Behind the roller of a floor robot, a rubber strip wipes dirt forward so that the roller can throw it into the dust inlet. We need the part that holds this strip down and guides the dirt across the gap behind the roller. Coordinates: x forward, y left, z up from the floor, origin under the machine's centre.

The strip lies on a frame, its top at z 11.2, from x −46.5 to −43 and y −78.6 to 76.3. Screws of 2.2 come up through the frame and through ears of the strip, 5.6 wide, at x −47.8, y 63, 21, −25 and −67; their tips reach z 17.9. The roller's rear is at x −42.2. The inlet spans y −36 to 32, and its lower edge lies at x −55.2, z 20.7. The frame hooks in at its front, near x 0, and swings down at the rear, past this edge. The housing above begins at z 21. Latches move behind x −48 at y 35 to 51 and −55 to −39.

Loads are only screw force and flying grit. Make 60,000 a year.

Three jobs lie in one line behind the roller, so one PC-ABS moulding does them: it presses the strip, closes the roller's room at the rear and floors the way to the inlet.

The clamp is an upright wall 2.6 thick and 9.5 high along the whole strip. Standing on edge, it is stiff between the screws and presses evenly. Its front is at x −43, 0.8 behind the roller, so little dirt falls between them. The top is at z 20.7, which leaves 0.3 under the housing.

Four bosses, 5.3 wide, merge with the wall. Their 1.85 pilot holes are 8.3 deep, and the screws enter them by 6.7. Less the point of 1.8, full thread grips over 4.9, or 2.2 diameters, which is enough here. The holes end 1.2 below the top, so no dust gets in.

Only in front of the inlet, from y −36 to 32, a shelf 1.8 thick runs back to x −54, level with the inlet's edge. The slot of 1.2 that stays open before this edge lets the shelf swing past it with the frame; a little dirt can fall through. The shelf stops short of both latches. With no undercuts, the mould opens straight up and down.

CAD program (FreeCAD, mm):

```python
"""Scraper clamp. Also the rear wall of the roller's room and the floor of its throat"""

import math

import FreeCAD as App
import Part
from FreeCAD import Vector

THIN = 1.8  # the shelf
DRAFT = 0.6  # degrees
SIDES = (1, -1)  # left, right
SMALL_PILOT = 1.75
SMALL_BOSS = 5.0
BELLY = 10  # top of the frame, under the strip
FLANGE_Z = 21
THROAT_Y = (-36, 32)
MOUTH_X = (-43, -6)
MOUTH_Y = (-79, 76.7)
GUARD_SCREWS = [(-47.8, -2 + s * y) for y in (23, 65) for s in SIDES]
SCRAPER_T = 1.2


def inset(height):
    """How far a drafted wall closes in over a height."""
    return height * math.tan(math.radians(DRAFT))


def rect(x0, x1, y0, y1, z):
    return Part.makePolygon([
        Vector(x0, y0, z), Vector(x1, y0, z), Vector(x1, y1, z), Vector(x0, y1, z), Vector(x0, y0, z),
    ])


def bar(a, b, width, z0, z1):
    """A drafted slot between the centres a and b, along x, widest at z1."""
    r1 = width / 2
    r0 = r1 - inset(z1 - z0)
    up = Vector(0, 0, 1)
    ends = []
    for (cx, cy), turn in ((a, 90), (b, -90)):
        base = Vector(cx, cy, z0)
        ends.append(Part.makeCone(r0, r1, z1 - z0, base, up, 180).rotated(base, up, turn))
    section = Part.makePolygon([
        Vector(a[0], a[1] - r0, z0),
        Vector(a[0], a[1] + r0, z0),
        Vector(a[0], a[1] + r1, z1),
        Vector(a[0], a[1] - r1, z1),
        Vector(a[0], a[1] - r0, z0),
    ])
    middle = Part.Face(section).extrude(Vector(b[0] - a[0], 0, 0))
    return middle.multiFuse(ends).removeSplitter()


def bore(d, at, z0, z1):
    """A drafted blind hole, widest at z0."""
    return Part.makeCone(d / 2, d / 2 - inset(z1 - z0), z1 - z0, Vector(at[0], at[1], z0))


foot, top, x = BELLY + SCRAPER_T, FLANGE_Z - 0.3, MOUTH_X[0]

d = inset(top - foot)
y0, y1 = MOUTH_Y[0] + 0.4, MOUTH_Y[1] - 0.4
wall = Part.makeLoft([
    rect(x - 2.6 + d, x - d, y0 + d, y1 - d, foot),
    rect(x - 2.6, x, y0, y1, top),
], True, True)
bosses = [bar(at, (x - 3, at[1]), SMALL_BOSS + 0.3, foot, top) for at in GUARD_SCREWS]
shelf = Part.makeBox(x - 1 + 54, THROAT_Y[1] - THROAT_Y[0], THIN, Vector(-54, THROAT_Y[0], top - THIN))

clamp = wall.multiFuse(bosses).removeSplitter()
clamp = clamp.fuse(shelf).removeSplitter()
for at in GUARD_SCREWS:
    clamp = clamp.cut(bore(SMALL_PILOT + 0.1, at, foot, top - 1.2))

result = clamp
Part.show(result)
```
